Over the handles of an indoor consumer unit hangs a lid that must shut with every handle on or off, open by at least 140° and be lifted with a fingertip. Its hinge axis lies 2.7 mm in front of the flat cover; measured down from that axis, the tallest handle's tip stands 15.5 mm off the cover at 36 or 58 mm, an optional padlock kit needs a 20 x 3 mm slot in the middle at 129 mm, and the cover's flat, 432 mm wide, ends at 133.5 mm. Two hinges 393 mm apart have fixed ears 14 mm over both and 2.5 mm in radius, and leaves whose outer faces pass 1.3 mm under the axis and rise at 31°; the lid may stand 38 mm off the cover, weigh 0.6 kg and face a terminal glowing at 900 °C, and 50,000 are made yearly.

The lid has to clear the handles without standing far out, so its section follows them: an arc of 147 mm radius from the hinge runs smoothly into one of 62 mm. It rises 24 mm off the cover. Over the handle tip at 36 mm its inner face is 17.5 mm up, which leaves about 2 mm.

It is pressed from DC01 steel, which stands the 900 °C that would melt aluminium, and is powder-coated. About 0.06 m² of 1 mm sheet weighs 0.47 kg; 1.5 mm sheet would weigh 0.7 kg, over the limit. The end cheeks lean 3° so that the pressing leaves its tool.

A flange lies on the cover. Its edge swells from 116.5 mm below the axis at the corners to 133 mm in the middle, where it turns up at 35° and leaves about 2 mm for a fingertip. The padlock slot lies there, under a small raised mark. Notches 14.6 mm wide clear the hinge ears by 0.3 mm a side.

CAD program (FreeCAD, mm):

```python
"""Lid, as it hangs when shut. The hinge axis is the Z axis; X runs down from it to the lip, and Y out from the cover, whose face is at Y = -2.7."""

import math
import FreeCAD as App
import Part
from FreeCAD import Vector

SHEET = 1.0
EMBOSS = 0.5
EMBOSS_SLOPE = 45
HINGE_X = 196.5
HINGE_OUT = 2.7
HINGE_W = 14
KNUCKLE_BORE = 2.6
EAR_R = 2.5
LID_W = 421
LID_RIM_W = 427
LID_RISE, LID_KNEE, LID_R = 32, 8, (147, 62)  # headings at the hinge and between its two arcs; their radii
LID_EDGE, LID_CHEEK_DRAFT, LID_CHEEK_R, LID_FLANGE_R = 1.5, 3, 4, 1.5
LID_RIM = [(116.5, LID_RIM_W / 2), (117.5, 135), (119, 80), (122, 46), (127, 30), (131.5, 17), (133, 0)]
LIP_ROOT, LIP_RISE = 129.5, 35
LOCK_SLOT, LOCK_SLOT_X, LOCK_MARK, LOCK_MARK_X = (20, 3), 129, (10, 3), 122.5


def polar(radius, angle, about=Vector(0, 0, 0)):
    return about + Vector(radius * math.cos(math.radians(angle)), radius * math.sin(math.radians(angle)), 0)


def arc(centre, radius, start, size):
    return Part.Arc(*[polar(radius, start + size * part, centre) for part in (0, 0.5, 1)])


def line(start, end):
    return Part.LineSegment(start, end).toShape()


def corner_arc(before, corner, after, r):
    """The arc that rounds the corner between two straight sides."""
    back, ahead = (before - corner).normalize(), (after - corner).normalize()
    half = back.getAngle(ahead) / 2
    reach = r / math.tan(half)
    middle = corner + (back + ahead).normalize() * (r / math.sin(half) - r)
    return Part.Arc(corner + back * reach, middle, corner + ahead * reach)


def centred(width, height, x, y, r):
    """A rounded rectangle at height y, its width along Z and its height along X."""
    points = [Vector(x + i * height / 2, y, k * width / 2) for i, k in ((-1, -1), (-1, 1), (1, 1), (1, -1))]
    arcs = [corner_arc(points[i - 1], points[i], points[(i + 1) % 4], r) for i in range(4)]
    edges = []
    for i in range(4):
        edges += [arcs[i].toShape(), line(arcs[i].EndPoint, arcs[(i + 1) % 4].StartPoint)]
    return Part.Wire(edges)


def lid_form(inset):
    """The solid under the lid's outside (inset 0) or inside (inset SHEET), before its rim is trimmed."""
    first = polar(LID_R[0] - SHEET + KNUCKLE_BORE / 2, LID_RISE - 90)
    second = polar(LID_R[0] - LID_R[1], LID_KNEE + 90, first)
    flange, floor = SHEET - HINGE_OUT - inset, -HINGE_OUT - 20
    cheek = LID_W / 2 - inset
    lean = math.tan(math.radians(LID_CHEEK_DRAFT))

    top = arc(first, LID_R[0] - inset, LID_KNEE + 90, LID_RISE - LID_KNEE + 6)
    belly = arc(second, LID_R[1] - inset, 28, LID_KNEE + 62)
    back, front = top.EndPoint, belly.StartPoint
    sides = Part.makePolygon([back, Vector(back.x, floor, 0), Vector(front.x, floor, 0), front])
    profile = Part.Face(Part.Wire([belly.toShape(), top.toShape()] + sides.Edges))
    form = profile.translated(Vector(0, 0, -LID_W)).extrude(Vector(0, 0, 2 * LID_W))

    cheeks = [Vector(-30, y, side * (cheek - (y + HINGE_OUT) * lean))
              for y, side in ((floor, -1), (40, -1), (40, 1), (floor, 1))]
    between = Part.Face(Part.makePolygon(cheeks + cheeks[:1])).extrude(Vector(180, 0, 0))
    form = form.common(between).removeSplitter()
    form = form.makeFillet(LID_CHEEK_R - inset, [e for e in form.Edges if not isinstance(e.Curve, Part.Line)])

    root = Vector(LIP_ROOT + inset * math.tan(math.radians(LIP_RISE / 2)), flange, 0)
    lip = polar(15, LIP_RISE, root)
    bend = corner_arc(lip, root, Vector(-25, flange, 0), LID_FLANGE_R + inset)
    rest = Part.makePolygon([bend.EndPoint, Vector(-25, flange, 0), Vector(-25, floor, 0),
                             Vector(lip.x, floor, 0), lip, bend.StartPoint])
    bed = Part.Face(Part.Wire(rest.Edges + [bend.toShape()]))
    reach = LID_W / 2 + 15
    bed = bed.translated(Vector(0, 0, -reach)).extrude(Vector(0, 0, 2 * reach))
    form = form.fuse(bed).removeSplitter()
    flat = max((f for f in form.Faces if f.BoundBox.YLength < 0.01), key=lambda f: f.CenterOfMass.y)
    foot = min(flat.Wires, key=lambda w: w.Length)
    form = form.makeFillet(LID_FLANGE_R + inset, foot.Edges)

    grown = (SHEET - inset) * math.tan(math.radians(EMBOSS_SLOPE / 2))
    shrink = EMBOSS * math.tan(math.radians(EMBOSS_SLOPE))
    padlock_seat = Part.makeLoft([
        centred(*[size + 2 * g for size in LOCK_MARK], LOCK_MARK_X, y, 1 + g)
        for g, y in ((grown, flange), (grown - shrink, flange + EMBOSS))
    ], True, True)
    return form.fuse(padlock_seat).removeSplitter()


def lid_outline():
    """The trimmed rim seen from the front, in (Z, X)."""
    r = 2
    rim = Part.BSplineCurve()
    rim.interpolate([Vector(x, 0, z) for x, z in LID_RIM] + [Vector(x, 0, -z) for x, z in LID_RIM[-2::-1]])
    top = Vector(LID_RIM[0][0], 0, LID_RIM[0][1])
    right, left = Vector(LID_EDGE, 0, LID_W / 2 + 0.5), Vector(LID_EDGE, 0, -LID_W / 2 - 0.5)
    up = Vector(0, 1, 0)
    inward = up.cross(top - right).normalize()

    # find where the rim's corner arc starts: its centre is r from both the rim and the side
    low, high = rim.FirstParameter, rim.LastParameter / 4
    for _ in range(60):
        start = (low + high) / 2
        point, along = rim.getD1(start)
        centre = point + up.cross(along).normalize() * r
        if (centre - top).dot(inward) < r:
            low = start
        else:
            high = start
    touch = centre - inward * r
    middle = centre + (touch + point - centre * 2).normalize() * r

    arcs = [
        corner_arc(left, right, top, r),
        Part.Arc(touch, middle, point),
        Part.Arc(*[Vector(p.x, p.y, -p.z) for p in (point, middle, touch)]),
        corner_arc(Vector(top.x, 0, -top.z), left, right, r),
    ]
    return Part.Wire([
        arcs[0].toShape(),
        line(arcs[0].EndPoint, arcs[1].StartPoint),
        arcs[1].toShape(),
        rim.toShape(start, rim.LastParameter - start),
        arcs[2].toShape(),
        line(arcs[2].EndPoint, arcs[3].StartPoint),
        arcs[3].toShape(),
        line(arcs[3].EndPoint, arcs[0].StartPoint),
    ])


def lock_slot():
    return Part.Face(centred(*LOCK_SLOT, LOCK_SLOT_X, -10, 0.5)).extrude(Vector(0, 20, 0))


lid = lid_form(0).cut(lid_form(SHEET))
trim = Part.Face(lid_outline()).translated(Vector(0, -10, 0)).extrude(Vector(0, 40, 0))
lid = lid.common(trim)
for side in (-1, 1):
    width, height = HINGE_W + 0.6, 2 * EAR_R + 0.6
    lid = lid.cut(Part.makeBox(height, 20, width, Vector(-height / 2, -10, side * HINGE_X - width / 2)))
lid = lid.cut(lock_slot())

result = lid.removeSplitter()
Part.show(result)
```
